Design the nut for a prosthetic knee's friction screw. The prosthetist turns the screw from the opposite side with one key, so this part must hold itself still. Measure from the knee's middle plane, outward.

- M5 screw, its tip at 35.7 mm at the usual setting and moving with adjustment.
- Two disc springs, 20 mm outside and 10.2 mm inside, which need a flat face at 35 mm and centring.
- Round boss on the cheek, 24 mm across and ending at 34.4 mm, with a 20.4 mm bore for the springs. A notch 3.3 mm wide cuts the front of its rim, down to 32.5 mm.
- Hollow axle, ending at 28 mm, with a bore 10.2 mm wide and 3.5 mm deep.
- Axial pull about 150 N. The part must be free to move 0.6 mm inward.
- Smooth outside, under clothing; salt water; 1,500 a year.

Holding it still needs only a small post. It is 3 mm wide, stands on the back of the rim and reaches in to 33.3 mm, so it enters the boss's notch by 1.1 mm. Its inner side lies at a radius of 10.4 mm and clears the springs by 0.4 mm. At full travel it still stops 0.2 mm above the notch's floor.

A 10 mm spigot runs inward to 25.5 mm. It centres the springs, enters the axle's bore and gives length for the thread: about 10 mm of the M5 screw is engaged, two diameters. The thread goes right through, so water can leave and the screw cannot bottom.

The rest is a 23.5 mm cap with a sloping outside and a 16 mm face, for clothing. I turn it from 316, with its back left at the post's height, then mill that back away round the post.

The model, in CadQuery:

```python
"""Tapped cap."""

import cadquery as cq

EDGE = 0.4
CAP_D, CAP_FACE_D, CAP_Y, CAP_RIM = 23.5, 16, (35, 39), 1.5
CAP_SPIGOT_D = 10
CAP_SPIGOT_Y = 25.5
CAP_POST_W = 3
CAP_POST_Y = 33.3
FRICTION_SCREW = (5, 70)  # its thread lock is a polyamide patch, which holds after readjusting; one turn leads from no friction to the setting
DISC = (20, 10.2, 0.5)  # DIN 2093 C 20, cone 0.65 when free, four in series: two under this cap, two under the cap at the screw's head; set 0.2 flatter they press with 150 N and brake with 0.7 N m; the caps land at 1.1 N m
CAP_POST_R = DISC[0] / 2 + 0.4


def cap_section():
    """A profile in (radius, height), to be revolved about z."""
    r, spigot, (back, face) = CAP_D / 2, CAP_SPIGOT_D / 2, CAP_Y
    return cq.Workplane("XZ").polyline([
        (0, face),
        (CAP_FACE_D / 2, face),
        (r, back + CAP_RIM),
        (r, back),
        (spigot, back),
        (spigot, CAP_SPIGOT_Y + EDGE),
        (spigot - EDGE, CAP_SPIGOT_Y),
        (0, CAP_SPIGOT_Y),
    ]).close()


# the post that stops it turning
post = (
    cq.Workplane("XY", origin=(0, 0, CAP_POST_Y))
    .circle(CAP_D / 2)
    .circle(CAP_POST_R)
    .extrude(CAP_Y[0] - CAP_POST_Y)
    .intersect(cq.Workplane("XY").box(CAP_D, CAP_POST_W, 2 * CAP_Y[1], centered=(False, True, True)))
)

cap = (
    cap_section()
    .revolve(360, (0, 0, 0), (0, 1, 0))
    .union(post)
    .faces(">Z")
    .workplane(origin=(0, 0, CAP_Y[1]))
    .hole(FRICTION_SCREW[0])
)

result = cap
```
